The two beams of a robot's floor track stand with their flat inner faces 460 mm apart, from 50 to 250 mm above the floor, and this part joins them at 16 places so that the rails on top keep their gauge. When the arm swings at peak torque it pushes one rail sideways with 48 kN, and each drive pinion presses its beam inward with 6.6 kN. Along the track there are 180 mm free between floor plates, cables hanging from the carriage leave room up to 150 mm above the floor, the hall is dusty, and 320 pieces are needed a year.

The part is a strut that also has to resist the beams sliding past each other lengthwise. A closed section does both, so I take S235 rectangular tube, 120 × 60 × 6 mm, and saw it square to 460 mm. The square ends meet the beams' flat faces and can be welded all round with no end plates.

Laid flat, the tube is 120 mm wide along the track. That gives it stiffness against the sliding and leaves 30 mm to the floor plate on each side. Its 60 mm height fits under the cables. The wall section is about 2,000 mm², so even if one tie took the whole 48 kN it would see 24 MPa. There are no holes, so sawing is the only shaping step.

The model, in build123d:

```python
"""Cross tie. The origin is the tube's middle, 100 mm above the floor; X runs from beam to beam, Y along the track and Z up."""

from build123d import *

BEAM_IN = 230
TIE = (120, 60, 6)
CUT = Mode.SUBTRACT
COARSE = {3: 0.5, 5: 0.8, 6: 1, 8: 1.25, 10: 1.5, 12: 1.75, 16: 2, 20: 2.5, 24: 3}
FINE = 1.5


def oblong(x0, x1, y0, y1, r=0):
    return [(x0, y0, r), (x1, y0, r), (x1, y1, r), (x0, y1, r)]


def outline(corners, broken=0):
    """A sketch through corners (x, y) or (x, y, radius); radii up to broken become chamfers."""
    points = [c[:2] for c in corners]
    clockwise = sum(p[0] * q[1] - q[0] * p[1] for p, q in zip(points, points[1:] + points[:1])) < 0
    with BuildSketch() as sketch:
        Polygon(*(points[::-1] if clockwise else points), align=None)
        for x, y, *r in corners:
            if any(r):
                corner = sketch.vertices().sort_by_distance((x, y, 0))[0]
                if r[0] > broken:
                    fillet(corner, r[0])
                else:
                    chamfer(corner, r[0] / 2)
    return sketch.sketch


def prism(plane, sketch, z0, z1, mode=Mode.ADD, edge=0):
    """Extrudes a sketch between two heights over a plane; edge breaks both rims."""
    with BuildPart() as solid:
        extrude(plane.offset(min(z0, z1)) * sketch, abs(z1 - z0), dir=plane.z_dir)
        if edge:
            ends = solid.faces().filter_by(plane)
            chamfer([e for face in ends for e in face.edges()], edge / 2)
    add(solid.part, mode=mode)


def front_slab(corners, x0, x1, mode=Mode.ADD, edge=0):
    prism(Plane.YZ, outline(corners), x0, x1, mode, edge)


def turned(profile, mode=Mode.ADD, plane=Plane.XY):
    """Revolves corners (radius, height) about a plane's normal."""
    revolve(plane * (Plane.XZ * outline(profile, broken=12)), Axis(plane.origin, plane.z_dir), mode=mode)


def hole_profile(d, depth, kind):
    r = d / 2
    if kind in ("tap", "fine"):
        pitch = FINE if kind == "fine" else COARSE[d]
        wall = [(r, 0), (r, -depth), (r - pitch / 2, -depth), (r - pitch / 2, -depth - 3 * pitch)]
    elif kind == "sunk":
        wall = [(1.15 * d, 0), (r + 0.75, r + 0.75 - 1.15 * d), (r + 0.75, -depth)]
    else:
        wall = [(r, 0), (r, -depth)]
    return [(0, 0), *wall, (0, wall[-1][1] - 0.6 * wall[-1][0])]


def drill(*patterns):
    holes = []
    for plane, spots, d, depth, kind in patterns:
        with BuildPart() as hole:
            turned(hole_profile(d, depth, kind))
        holes += [plane.location * Pos(*spot) * hole.solid() for spot in spots]
    if holes:
        add(holes, mode=CUT)


def bar(w, h, x0, x1, *holes, wall=0):
    with BuildPart() as part:
        front_slab(oblong(-w / 2, w / 2, -h / 2, h / 2, 1.25 * wall), x0, x1)
        if wall:
            front_slab(oblong(wall - w / 2, w / 2 - wall, wall - h / 2, h / 2 - wall, wall / 4), x0, x1, CUT)
        drill(*holes)
    return part.part


result = bar(*TIE[:2], -BEAM_IN, BEAM_IN, wall=TIE[2])
```
